A small DC motor drives a gearbox through a right-angle mesh; this is the gear on its shaft.

- Shaft: 2 mm steel, with a flat 0.75 mm from its centre over the last 4.4 mm.
- It drives a nylon face gear of 27 teeth, module 0.5, pressure angle 20°, at 3:1. The two axes cross at right angles.
- Measured from the face gear's axis, its teeth lie between 6.4 and 7.6 mm, the shaft's tip is at 5.75 mm, a ring on the face gear stands at 5.2 mm and the motor's boss ends at 13.2 mm.
- The face gear's teeth will be shaped to suit this gear.
- Speed 9,600 rpm; torque 1.7 N mm at stall, plus gear losses.
- Greased once, for life.
- 20,000 a year.

Three to one against 27 teeth means nine teeth, and at that number a standard 20° tooth is cut away at its root. I shift the profile outward by 0.45 of a module, close to the 0.47 that would avoid undercut altogether. The tip diameter becomes 5.8 mm.

Acetal runs well on nylon and moulds cleanly at this size. Teeth and bore are formed in the same mould half, so they stay concentric.

The bore is D-shaped and 1.94 mm across, a press fit of 0.06 mm on the shaft. The flat carries the torque, so the press only has to stop the gear from creeping. If it does creep, the ring on the face gear stops it after about 0.75 mm. The length of 4.4 mm matches the flat, whose shoulder ends the pressing, and covers the whole face of the mating teeth. A chamfer at one end starts the bore on the shaft. Its mouth is 2.4 mm wide, so the shoulder enters it by 0.2 mm before it bears, and the gear's far end comes to rest 5.95 mm from the face gear's axis, still beyond the inner end of the mating teeth.

The part in CadQuery (millimetres):

```python
"""Motor pinion. Pressed on up to the shoulder of the flat, which carries the torque. z = 0 is the chamfered end, toward the motor; +z points to the face gear's axis."""

import math
import cadquery as cq

LEAD_IN = 0.3
MODULE, PRESSURE_ANGLE, BACKLASH = 0.5, 20, 0.03  # each gear's teeth are thinned by the backlash
PINION_TEETH = 9
PINION_SHIFT, PINION_ADDENDUM, PINION_DEDENDUM = 0.45, 0.85, 1.15  # in modules
PINION_L = 4.4
MOTOR_SHAFT = 2
MOTOR_FLAT = 0.75


def polar(radius, angle):
    return radius * math.cos(math.radians(angle)), radius * math.sin(math.radians(angle))


def lead_in(diameter, z, way, size=LEAD_IN):
    """The chamfer at the mouth of a bore that runs up (1) or down (-1) from this height."""
    return cq.Solid.makeCone(diameter / 2 + size, diameter / 2 - 0.1, size + 0.1, cq.Vector(0, 0, z), cq.Vector(0, 0, way))


def half_tooth(teeth, shift, radius):
    """Half the angle of an involute tooth at this radius, in degrees."""
    alpha, pitch = math.radians(PRESSURE_ANGLE), MODULE * teeth / 2
    there = math.acos(min(pitch * math.cos(alpha) / radius, 1))
    thick = MODULE * (math.pi / 2 + 2 * shift * math.tan(alpha)) - BACKLASH
    return math.degrees(thick / (2 * pitch) + math.tan(alpha) - alpha - math.tan(there) + there)


def gear_outline(teeth, shift, addendum, dedendum):
    """Involute teeth with round roots, the first along +x."""
    pitch = MODULE * teeth / 2
    root, tip = pitch + MODULE * (shift - dedendum), pitch + MODULE * (shift + addendum)
    foot = max(pitch * math.cos(math.radians(PRESSURE_ANGLE)), root)
    outline = cq.Workplane("XY").moveTo(*polar(root, -half_tooth(teeth, shift, root)))
    for k in range(teeth):
        middle = k * 360 / teeth
        rising, falling = [[polar(r, middle + side * half_tooth(teeth, shift, r)) for r in (root, foot, (foot + tip) / 2, tip)] for side in (-1, 1)]
        if foot > root:
            outline = outline.lineTo(*rising[1])
        outline = outline.threePointArc(rising[2], rising[3]).lineTo(*falling[3]).threePointArc(falling[2], falling[1])
        if foot > root:
            outline = outline.lineTo(*falling[0])
        outline = outline.threePointArc(
            polar(root - 0.2 * MODULE, middle + 180 / teeth),
            polar(root, middle + 360 / teeth - half_tooth(teeth, shift, root)),
        )
    return outline.close()


bore_radius = (MOTOR_SHAFT - 0.06) / 2
flat_half = math.sqrt(bore_radius**2 - MOTOR_FLAT**2)
bore = (
    cq.Workplane("XY")
    .moveTo(MOTOR_FLAT, flat_half)
    .threePointArc((-bore_radius, 0), (MOTOR_FLAT, -flat_half))
    .close()
    .extrude(PINION_L)
)

result = (
    gear_outline(PINION_TEETH, PINION_SHIFT, PINION_ADDENDUM, PINION_DEDENDUM)
    .extrude(PINION_L)
    .cut(bore)
    .cut(cq.Workplane(obj=lead_in(MOTOR_SHAFT - 0.2, 0, 1)))
)
```
